- Keeps a slurry hose from sliding off its pipe.
- The pipe is stainless, 76.1 outside with a 2 mm wall; datum is its open end.
- The hose has a bore of 76 and is pushed on over that end by hand. Two clips, 20 wide, hold it; the nearer one stops 4 mm short of the end.
- Pressure up to 3 bar tries to push the hose off, and the robot drags it about.
- Silt and 30 mm stones flow through at 90 m³/h.
- Wanted: 40 a year.

Pressure alone pushes the hose with 0.3 × 4,540 mm² = 1.4 kN, and clips on a smooth pipe hold only by friction. A raised edge beyond the last clip makes the clamped rubber climb before it can leave.

I turn a ring from 304, which welds to the pipe without a change of metal. It is 10 long and sits on the pipe's end. Its bore is 72.1, the same as the pipe's, so no step catches stones. For the first 4 mm it is 78.1 across, 1 mm proud all round, with a square shoulder toward the clips. Then it tapers to 75.1 at the mouth, just under the hose's bore, so the hose starts easily and stretches as it goes on. Rolling a bead into the tube would need a tool for 40 pieces; this needs only a lathe and one weld. That weld runs round the inside, 10 in from the mouth, and is ground flush with the bore: outside it would fill the corner of the 1 mm shoulder, and left proud it would catch stones.

The part in build123d (millimetres):

```python
"""Hose bead. Welded on the pipe's open end, so that the hose can't pull off under its clips."""

from math import radians, sin, tan
from build123d import *

PIPE_D = 76.1
PIPE_WALL = 2
BEAD_L = 10


def outline(*corners):
    """A face through corners (x, y); a third number rounds that corner."""
    points, ends, edges = [Vector(*c[:2]) for c in corners], [], []
    for k, (corner, p) in enumerate(zip(corners, points)):
        a, b = (points[k - 1] - p).normalized(), (points[(k + 1) % len(points)] - p).normalized()
        r, half = abs(corner[2]) if len(corner) > 2 else 0, radians(a.get_angle(b)) / 2
        ends.append((p + a * (r / tan(half)), p + (a + b).normalized() * (r / sin(half) - r), p + b * (r / tan(half))) if r else (p, None, p))
    for before, (start, middle, end) in zip(ends[-1:] + ends, ends):
        if (start - before[2]).length > 1e-6:
            edges.append(Edge.make_line(before[2], start))
        if middle is not None:
            edges.append(Edge.make_three_point_arc(start, middle, end))
    face = Face(Wire(edges))
    return face if face.normal_at().Z > 0 else -face


def turned(*corners):
    """The half section of a turned piece through corners (radius, z); a third number chamfers that corner."""
    points = []
    for k, c in enumerate(corners):
        p = Vector(*c[:2])
        points += [p + (Vector(*corners[j % len(corners)][:2]) - p).normalized() * c[2] for j in (k - 1, k + 1)] if len(c) > 2 else [p]
    return Plane.XZ * outline(*(tuple(p)[:2] for p in points))


r = PIPE_D / 2
with BuildPart() as bead:
    revolve(turned((r - PIPE_WALL, 0), (r + 1, 0), (r + 1, 4), (r - 0.5, BEAD_L), (r - PIPE_WALL, BEAD_L)))

result = bead.part
```
